Skin for one leg of a giant beetle figure. The leg does not move, and a steel tube inside, 25 mm thick, takes all loads. The skin must be soft, stand rain, and show a stout thigh and a thinner shin with two spines.

Datum: the leg's root; x points outward, z up, all in one plane. The tube's middle line runs from the root to (89, −89), then (343, −4), and ends at (559, −227); its bends have a 45 mm radius. The steel itself begins 15 mm along that line.

The first 70 mm from the root sit in a steel socket and stay bare. From there the leg leaves the body through a channel 54 mm wide. At the tube's far end the foot's skin begins, about 41 mm across.

Both sides of the beetle use the same skin, so 40 a year.

The tube lies in one plane, and that decides the process: foam poured round the tube, in a mould that parts along the same plane. Every section is widest there, so the halves draw without slides, and the foam grips the steel without glue.

It starts at the socket's mouth as a plain cylinder 50 mm across, which leaves 2 mm on each side in the body's channel. The thigh swells to about 76 mm high and 68 mm wide. The shin is 48 to 58 mm thick and a tenth narrower sideways.

Two spines stand on the shin in the parting plane, at 44 % and 70 % of its length, and reach about 54 mm out from its axis. They hold no steel, so they give under a hand.

The lower end is cut square at the end of the tube, as a flat seat for the foot's skin. At its thinnest there, the foam is 9 mm. Elastic paint closes the surface.

The part in CadQuery (millimetres):

```python
"""Middle leg."""

import math
from itertools import accumulate
import cadquery as cq

CORE_D = 25
LEG_BEND_R = 45
SOCKET_L = 70
LEG_FROM = 15
COXA_DIP = 45  # each leg leaves the body at this angle
COXA_L = 126
THIGH_L, THIGH_SLOPE = 268, 18.5
SHIN_L, SHIN_SLOPE = 344, -46
THIGH_HIGH, THIGH_WIDE = 38, 34  # thigh's half height and half width
SPINES = (0.44, 0.70)  # where the spines stand along the shin
THIGH_FORM = [(0, -2, 0.84), (0.25, 2, 0.98), (0.55, 8, 0.96), (0.8, 7, 0.76), (1, -3, 0.64)]  # along it, camber, share of its girth
SHIN_FORM = [(0, 25), (0.15, 29), (0.4, 27), (0.7, 28), (0.9, 26), (1, 24)]  # along it, radius
COXA_R = 25
KNEE_TUCK = 18
SHIN_FLAT = 0.9
SPINE_ROWS = [(-66, 10, 9, 11), (-32, 17, 15, 14), (-9, 32, 12, 10), (3, 51, 3.5, 3.5)]  # along the shin, out from its axis, half sizes
ANKLE = 34  # the foot begins this far before the ankle's corner, at a glued seam


def sin(degrees):
    return math.sin(math.radians(degrees))


def cos(degrees):
    return math.cos(math.radians(degrees))


def heading(slope):
    """A direction in the XZ plane."""
    return cq.Vector(cos(slope), 0, sin(slope))


def curve(knots, rows):
    """A function that gives the row at any place on smooth curves through the rows."""
    rates = [[(v - u) / (t - s) for u, v in zip(a, b)] for a, b, s, t in zip(rows, rows[1:], knots, knots[1:])]
    spans = [t - s for s, t in zip(knots, knots[1:])]
    slopes = [[(p * h + q * g) / (g + h) for p, q in zip(a, b)] for a, b, g, h in zip(rates, rates[1:], spans, spans[1:])]
    slopes = [[2 * p - q for p, q in zip(rates[0], slopes[0])], *slopes, [2 * p - q for p, q in zip(rates[-1], slopes[-1])]]

    def row(place):
        k = min(max(sum(place >= s for s in knots) - 1, 0), len(spans) - 1)
        h, t = spans[k], (place - knots[k]) / spans[k]
        return [(1 + 2 * t) * (1 - t) ** 2 * a + t * (1 - t) ** 2 * h * p + t * t * (3 - 2 * t) * b + t * t * (t - 1) * h * q
                for a, b, p, q in zip(rows[k], rows[k + 1], slopes[k], slopes[k + 1])]

    return row


def even(rows, step):
    """Rows about a step apart, through the given ones."""
    knots = [0, *accumulate(math.dist(a, b) for a, b in zip(rows, rows[1:]))]
    row, count = curve(knots, rows), math.ceil(knots[-1] / step)
    return [row(knots[-1] * k / count) for k in range(count + 1)]


def spline(points, tangents):
    return cq.Edge.makeSpline(points, tangents, parameters=[float(k) for k in range(len(points))], scale=False)


def ring(points):
    """A smooth closed outline, in two halves."""
    half = len(points) // 2
    there, back = (points[1] - points[-1]) * 0.5, (points[half + 1] - points[half - 1]) * 0.5
    return cq.Wire.assembleEdges([spline(points[:half + 1], [there, back]), spline([*points[half:], points[0]], [back, there])])


def limb(rows, step=10, ends=(1, 1)):
    """A smooth solid along a path in the XZ plane, through rows of x, z, half height and half width. ends: how far each end is domed, as a share of its radius."""
    path = even(rows, step)
    ways = [cq.Vector(b[0] - a[0], 0, b[1] - a[1]).normalized() for a, b in zip([path[0], *path], [*path[1:], path[-1]])]
    cuts = [(cq.Vector(x, 0, z), way, high, wide) for (x, z, high, wide), way in zip(path, ways)]
    for sign, depth in zip((-1, 1), ends):
        centre, way, high, wide = cuts[0 if sign < 0 else -1]
        count = 2 + round(high / 8)
        dome = [(centre + way * (sign * depth * high * sin(a)), way, high * cos(a), wide * cos(a))
                for a in (80 * k / count for k in range(1, count + 1))] if depth else []
        cuts = dome[::-1] + cuts if sign < 0 else cuts + dome
    return cq.Solid.makeLoft([ring([centre + cq.Vector(-way.z, 0, way.x) * (high * sin(a)) + cq.Vector(0, wide * cos(a), 0) for a in range(0, 360, 30)])
                              for centre, way, high, wide in cuts])


ON_COXA = cq.Plane(origin=(0, 0, 0), xDir=heading(90 - COXA_DIP), normal=heading(-COXA_DIP))

# The root of the leg is the origin and the leg lies in the XZ plane
hip = heading(-COXA_DIP) * COXA_L
knee = hip + heading(THIGH_SLOPE) * THIGH_L
seam = knee + heading(SHIN_SLOPE) * (SHIN_L - ANKLE)
on_thigh = cq.Location(hip.toTuple(), (0, 1, 0), -THIGH_SLOPE)
on_shin = cq.Location(knee.toTuple(), (0, 1, 0), -SHIN_SLOPE)

thigh = limb([(u * THIGH_L, camber, k * THIGH_HIGH, k * THIGH_WIDE) for u, camber, k in THIGH_FORM], step=18)
coxa = cq.Workplane(ON_COXA).workplane(offset=SOCKET_L).circle(COXA_R).extrude(COXA_L - SOCKET_L)
shin = limb([(KNEE_TUCK + u * (SHIN_L - ANKLE - KNEE_TUCK), 0, r, r * SHIN_FLAT) for u, r in SHIN_FORM], step=18, ends=(1, 0))
spine = limb(SPINE_ROWS, ends=(0, 0.8))

leg = cq.Workplane(obj=thigh.moved(on_thigh)).union(coxa).union(cq.Workplane(obj=shin.moved(on_shin)))
for u in SPINES:
    leg = leg.union(cq.Workplane(obj=spine.moved(on_shin * cq.Location((u * SHIN_L, 0, 0)))))

core_path = cq.Wire.makePolygon([heading(-COXA_DIP) * LEG_FROM, hip, knee, seam]).fillet(LEG_BEND_R)
core = cq.Workplane(ON_COXA).workplane(offset=LEG_FROM).circle(CORE_D / 2).sweep(core_path)

result = leg.cut(core)
```
